Design the end piece that joins a leg's slide to its upper ball joint. It must also stop the joint's swing before the joint harms itself.

Datum: the ball's centre, z upward, x outward, in mm.
- Joint: M3 shank, threaded from z −9 to −16, with a 4 mm hexagon above that. The housing over it is 20 across with a 0.3 edge chamfer, and its face is 3 from the ball's centre. Work uses up to 35 degrees of swing; at 43.5 the neck hits the housing's lip.
- Slide: 11.8 wide, top end at z −16.5, front face at x 2, with M2 threads at y ±3.5, z −18.5.
- A tie to the next leg is held by an M3 screw on a flat face at x 7.5, z −14. The screw goes in up to 5 mm.

The leg pushes with 8 N at most, but a shove on the platform can put 70 N on the joint. 240 a year.

The swing stop comes first, as it has to act between 35 and 43.5 degrees. I put a crown round the shank, 11.4 mm across and 0.8 high. Tilted 39 degrees, its chamfered edge is 8.2 × cos 39° − 5.4 × sin 39° = 3.0 mm from the ball's centre along the housing's axis. That is just where the housing's face lies, near its rim. The crown's 6 mm bore leaves the hexagon free.

Below the crown is a block 15 mm wide. The whole 7 mm of shank thread goes into it. A rebate fits over the slide's end, and a tongue 5.5 mm thick laps its front, where two M2 screws with sunk heads hold it. The tie's M3 thread meets the shank's hole, but its screw stops 1 mm short of the shank.

It is milled from 6061: outline and screw holes from the front, the rebate from the back, then crown and shank thread from above, so those two share one axis.

The model, in OpenSCAD:

```openscad
// Head.

$fn = 96;

CLEAR_2 = 2.2;
CBORE_2 = [4, 2.2];  // diameter, depth
EDGE = 0.3;
SHOULDER = 9;
SLIDE_TOP = -16.5;
SLIDE_LAND = 2;
HEAD_W = 15;
HEAD_FRONT = 7.5;
HEAD_BACK = -6;
HEAD_BOTTOM = -21.5;
HEAD_EDGE = 0.5;
HEAD_SCREW_Y = 3.5;
HEAD_SCREW_Z = -18.5;
CROWN_D = 11.4;
CROWN_BORE = 6;
CROWN_H = 0.8;
TIE_Z = -14;
SIDES = [-1, 1];
eps = 0.01;

// A hole down from the origin, open at the top.
module hole(d, depth) {
    translate([0, 0, -depth])
        cylinder(d = d, h = depth + eps);
}

// Puts its children on the front face, with their z along +x.
module on_front(y, z) {
    translate([HEAD_FRONT, y, z])
        rotate([0, 90, 0])
            children();
}

// The block, with the edges of its front face chamfered.
module block() {
    length = HEAD_FRONT - HEAD_BACK;
    height = -SHOULDER - HEAD_BOTTOM;
    hull() {
        translate([HEAD_BACK, -HEAD_W / 2, HEAD_BOTTOM])
            cube([length - HEAD_EDGE, HEAD_W, height]);
        translate([HEAD_BACK, -HEAD_W / 2 + HEAD_EDGE, HEAD_BOTTOM + HEAD_EDGE])
            cube([length, HEAD_W - 2 * HEAD_EDGE, height - 2 * HEAD_EDGE]);
    }
}

module crown() {
    translate([0, 0, -SHOULDER])
        rotate_extrude()
            polygon([
                [CROWN_BORE / 2, -eps],
                [CROWN_D / 2, -eps],
                [CROWN_D / 2, CROWN_H - EDGE],
                [CROWN_D / 2 - EDGE, CROWN_H],
                [CROWN_BORE / 2, CROWN_H]
            ]);
}

module head() {
    difference() {
        union() {
            block();
            crown();
        }

        // rebate for the slide
        translate([HEAD_BACK - eps, -HEAD_W / 2 - eps, HEAD_BOTTOM - eps])
            cube([SLIDE_LAND - HEAD_BACK + eps, HEAD_W + 2 * eps, SLIDE_TOP - HEAD_BOTTOM + eps]);

        // M3 for the joint's shank
        hole(3, -SLIDE_TOP + eps);

        // M3 for the tie's screw, which ends 1 or more short of the shank
        on_front(0, TIE_Z)
            hole(3, HEAD_FRONT);

        for (s = SIDES)
            on_front(s * HEAD_SCREW_Y, HEAD_SCREW_Z) {
                hole(CLEAR_2, HEAD_FRONT - SLIDE_LAND + eps);
                hole(CBORE_2[0], CBORE_2[1]);
            }
    }
}

head();
```
